A green lamp shines up through the top of a toy bear's head, and something must hold it there from inside. Datum: the lamp's axis at the underside of the head's top, in mm.

- Top: flat card, 1.5 thick, with a 4 hole in which the lamp's dome centres itself.
- Lamp: 5 across and 8.6 tall, with a rim 5.8 across and 1 high. Seated, its underside is 7.6 below the datum.
- Its two legs bend forward 2.25 below the rim into a socket 5.1 wide, 2.5 thick and 8.5 long, whose mouth is 2.5 forward of the axis. The socket needs a flat face above it for tape.
- Free space: 30 forward, 20 back, 15 to each side.
- A child fits it by hand. The load is only the lamp and its lead.
- 10,000 a year.

The dome already finds its own place in the hole, so the holder only has to keep the lamp up and give its socket a face to stick to. A strip of 1.5 mm E flute, 12 mm wide, does both. It is die-cut and folded into a bridge with a 9 mm flange at each end for tape.

The plate hangs 7 mm below the head's top. Its 6 mm hole takes the 5.8 mm rim to a depth of 0.6 mm, which keeps the lamp upright; its legs, held in the taped socket, stop it from dropping. The plate's underside is then 8.5 mm down, just where the socket's upper face comes, with 0.1 mm left for tape.

The bridge is longer in front than behind, 14 mm against 7 mm from the axis, because the socket reaches 11 mm forward and must lie on the flat between the creases. The creases are perforated, so such short folds bend easily.

CAD program (CadQuery, mm):

```python
"""Lamp bridge. Taped under the crown, where the green lamp's dome finds the hole for it; the lamp's socket is taped below"""

import math
import cadquery as cq

T = 1.5
FOLD_R = T  # inside radius of a crease
BEND = FOLD_R + T  # from a crease's outer corner to where the board lies flat
TAPE = 0.1  # thickness of double-sided tape; here it serves as the play round the lamp's rim
FLAP = 9  # the taped flanges
SLIT_FROM, SLIT_TO = 15, 40  # degrees; only the difference counts here: a slit takes 25, centred on the crease's ridge
PERF_LAND = 6  # of each crease, 6 stay whole; here a slit of 6 in the middle of each crease
LAMP_RIM_D = 5.8
BRIDGE_W, BRIDGE_SPAN, BRIDGE_DROP = 12, (-14, 7), 7
SIDES = (1, -1)

(front, back), drop = BRIDGE_SPAN, -BRIDGE_DROP
line = [(front - FLAP, 0), (front, 0), (front, drop), (back, drop), (back, 0), (back + FLAP, 0)]
lining = [
    (front - FLAP, -T),
    (front - T, -T),
    (front - T, drop - T),
    (back + T, drop - T),
    (back + T, -T),
    (back + FLAP, -T),
]
# each crease's outer corner (y, z), and the way from there to its inner corner
creases = [
    (front, 0, -1, -1),
    (front - T, drop - T, 1, 1),
    (back + T, drop - T, -1, 1),
    (back, 0, 1, -1),
]

bridge = cq.Workplane("YZ").polyline(line + lining[::-1]).close().extrude(BRIDGE_W / 2, both=True)
for y, z, dy, dz in creases:
    outer, inner = (0, y, z), (0, y + dy * T, z + dz * T)
    bridge = bridge.edges(cq.selectors.NearestToPointSelector(outer)).fillet(BEND)
    bridge = bridge.edges(cq.selectors.NearestToPointSelector(inner)).fillet(FOLD_R)

# Slits along the ridge of the creases; the board folds on them.
for y, z, dy, dz in creases:
    middle = (y + dy * BEND, z + dz * BEND)
    ridge = math.atan2(-dz, -dy)
    angles = [ridge + s * math.radians(SLIT_TO - SLIT_FROM) / 2 for s in SIDES]
    rays = [(middle[0] + 1.5 * BEND * math.cos(a), middle[1] + 1.5 * BEND * math.sin(a)) for a in angles]
    slit = cq.Workplane("YZ").polyline([middle, *rays]).close().extrude((BRIDGE_W - PERF_LAND) / 2, both=True)
    bridge = bridge.cut(slit)

lamp_hole = cq.Workplane("XY").circle(LAMP_RIM_D / 2 + TAPE).extrude(2 * drop)
result = bridge.cut(lamp_hole)
```
